If a small two-wheel-drive robot brakes with locked wheels, it pitches forward about its 60 mm wheels. This part must land before the raised fork, whose tip is 211 mm ahead of the axle and 91 mm up, and must stop the robot going over. The robot weighs up to 20 N with its load, with its centre of mass 26 mm behind the axle and 83 mm high. The part fits under a deck whose underside is 44 mm above the floor and whose front edge is 27 mm ahead of the axle. Four M3 screws pass up through it at 15.5 mm either side of the centre line, 17 mm ahead of the axle and 13 mm behind it. Lowered, the fork's carriage comes back to 64 mm ahead of the axle. Floor joints reach 2 mm. Ten a year.

The further forward it lands, the harder the robot is to tip over. The carriage limits that, so the nose is centred 50 mm ahead of the axle with a 10 mm radius, which leaves 4 mm to the carriage. Once pitched onto it, the robot has its centre of mass 66 mm behind the nose and 86 mm high, so tipping over would need 66/86 = 0.77 g of braking. The nose stands 7 mm off the floor, well over any joint, and lands at about 8 degrees.

A 4 mm flange spreads the landing over the deck's underside, and a 7 mm blade runs down from one side of it, rooted over 32 mm. The landing force acts 23 mm ahead of the flange, so it presses the front edge against the deck and pulls on the rear screws: the robot's weight of 20 N gives 20 x 23 / 40 = 12 N on the pair. A landing is a blow and may reach several times the weight: 100 N would give 100 x 23 / 40 = 58 N, still little for two M3 screws.

I print it in PETG, which takes knocks better than PLA. It lies on the blade's side, so the layers run along the blade from root to nose.

The part in CadQuery (millimetres):

```python
"""Skid. Its flange backs the deck under the tower, which the same four screws hold on top of the deck, and its blade stands under the tower's right wall.
The origin is on the floor under the middle of the axle; x runs to the robot's left, y to the rear and z up."""

from math import cos, radians, sin
import cadquery as cq

M3_CLEAR = 3.4
SIDES = (1, -1)  # left, right
LOWER_Z = 44  # underside
DECK_FRONT = -27
SKID_Y, SKID_CLEAR, SKID_R, SKID_W = -50, 7, 10, 7
SKID_FLANGE_T, SKID_ROOT = 4, 32
FORK_HALF = 28
TOWER_REAR = 22
TOWER_HOLES = [(s * 15.5, y) for y in (-17, 13) for s in SIDES]

under, nose = LOWER_Z - SKID_FLANGE_T, (SKID_Y, SKID_CLEAR + SKID_R)
flange = (
    cq.Workplane("XY", origin=(0, 0, under))
    .center(0, (DECK_FRONT + TOWER_REAR) / 2)
    .rect(2 * FORK_HALF, TOWER_REAR - DECK_FRONT)
    .extrude(SKID_FLANGE_T)
    .edges("|Z and >X")
    .fillet(4)
    .faces(">Z")
    .workplane(origin=(0, 0, LOWER_Z))
    .pushPoints(TOWER_HOLES)
    .hole(M3_CLEAR)
)

front, rear = [(nose[0] + SKID_R * cos(radians(a)), nose[1] + SKID_R * sin(radians(a))) for a in (135, 300)]
blade = (
    cq.Workplane("YZ", origin=(-FORK_HALF, 0, 0))
    .polyline([(DECK_FRONT, under), front, rear, (DECK_FRONT + SKID_ROOT, under)])
    .close()
    .extrude(SKID_W)
    .moveTo(*nose)
    .circle(SKID_R)
    .extrude(SKID_W)
)

result = flange.union(blade)
```
